Cables for a robot's wrist pass through the middle of a hollow gear unit, where they must not touch a gear that turns at nearly 2000 a minute. A liner is needed that turns with the unit's output side and also closes the grease room at the far end. Depths count from the output face. The output's bore is 42 mm and free for a fit down to 11 mm; from 12 mm on, the fast gear has the same 42 mm bore. A shaft seal for 38 mm has its lip at about 111 mm, in a housing that ends at 121 mm. The output turns at up to 170 degrees a second against the seal. Three cables of 7 mm and a 6 mm hose go through. On the output face there is room for a rim of 52 mm. Yearly quantity: 24.

The tube fits tightly at one end and touches nothing but a seal lip at the other. I turn it from 6061-T6 tube.

The first 11 mm are 42.09 mm across and press into the output's bore. A 46 mm rim, 2 mm thick, stops it at the right depth. Past the seat it tapers to 38 mm, so the fast gear runs with about 0.6 mm of air at its edge and 2 mm further in. That diameter is also the seal's.

The bore is 34 mm, which leaves a 2 mm wall and room for the cables to lie loosely. The rim's inner edge is chamfered, so they do not chafe there. At the far end the tube turns against the cables, and a sharp edge would cut into them, so the bore's edge is rounded to 0.5 mm there; the end face is 1 mm wide, so there is room for it.

At the seal the surface moves slowly: 170 degrees a second on a radius of 19 mm is 0.06 m/s. I accept plain aluminium at that speed, though seals usually run on hardened steel; its wear is to be tested. The end reaches 123 mm, 2 mm past the housing, and its outer edge is tapered over 2.5 mm so that it opens the lip without cutting it.

The model, in build123d:

```python
"""J4 centre tube."""

from collections import namedtuple
from build123d import *

Reducer = namedtuple("Reducer", "flange body long front back carrier bore shaft case_screws out_screws through ratio rated kg adapter nose", defaults=[0, 5])
Bolts = namedtuple("Bolts", "circle count size")
REDUCERS = [  # cycloidal, with the sizes and ratings of their classes; front and back are the flange's faces, from the output face
    Reducer(390, 340, 105, 20, 55, 290, 84, 110, Bolts(366, 16, 12), Bolts(230, 12, 16), False, 34.8, 2548, 62),
    Reducer(295, 250, 131, 35, 70, 222, 0, 52, Bolts(274, 16, 12), Bolts(170, 12, 16), False, 139, 3724, 44),
    Reducer(238, 202, 104, 28, 56, 179, 0, 36, Bolts(220, 12, 10), Bolts(130, 12, 12), False, 125, 1600, 26, 18),
    Reducer(176, 146, 77, 8, 40, 124, 42, 54, Bolts(162, 12, 6), Bolts(102, 8, 8), True, 69, 420, 11.6),
    Reducer(159, 136, 65, 35, 47, 104, 0, 15, Bolts(147, 12, 6), Bolts(78, 10, 8), True, 141, 412, 6.3, nose=7),
    Reducer(123, 100, 46, 10, 25, 90, 0, 24, Bolts(112, 8, 5), Bolts(76, 8, 6), False, 67, 122, 3.2),
]
TUBE_FIT = 0.09


def drill(bores):
    """Cuts the holes out of the part that is being built; threads stand at their major diameter."""
    cutters = [Solid.make_cylinder(b.d / 2, b.depth, Plane(b.at, z_dir=b.along)) for b in bores if b.depth > b.thread]
    threads = [Solid.make_cylinder(b.tap / 2, b.thread, Plane(b.at, z_dir=b.along)) for b in bores if b.tap]
    for tools in (cutters, threads):
        if tools:
            add(tools, mode=Mode.SUBTRACT)


def outline_of(points, radius=0):
    with BuildSketch() as outline:
        with BuildLine():
            Polyline(*points, close=True)
        make_face()
        if radius:
            fillet(outline.vertices(), radius)
    return outline.sketch


J1, J2, J3, J4, J5, J6 = REDUCERS
NOSE_BACK = -J4.long - 44


def centre_tube_profile(r, low):
    """It is pressed into a hollow reducer's carrier, keeps the harness off the fast centre gear, and runs in a seal."""
    bore, fit = r.bore / 2, (r.bore + TUBE_FIT) / 2
    return [(bore - 3, low), (bore - 2, low + 2.5), (bore - 2, -14), (fit, -11), (fit, 0), (bore + 2, 0), (bore + 2, 2), (bore - 3, 2), (bore - 4, 1), (bore - 4, low)]


J4_CENTRE_TUBE_PROFILE = centre_tube_profile(J4, NOSE_BACK - 2)
profile = J4_CENTRE_TUBE_PROFILE
bores = ()

with BuildPart() as part:
    with BuildSketch(Plane.XZ):
        add(outline_of(profile))
    revolve(axis=Axis.Z)
    fillet(part.edges().filter_by(GeomType.CIRCLE).group_by(Axis.Z)[0].sort_by(SortBy.RADIUS)[0], 0.5)  # the bore's far edge turns against the cables
    drill(bores)

result = part.part
```
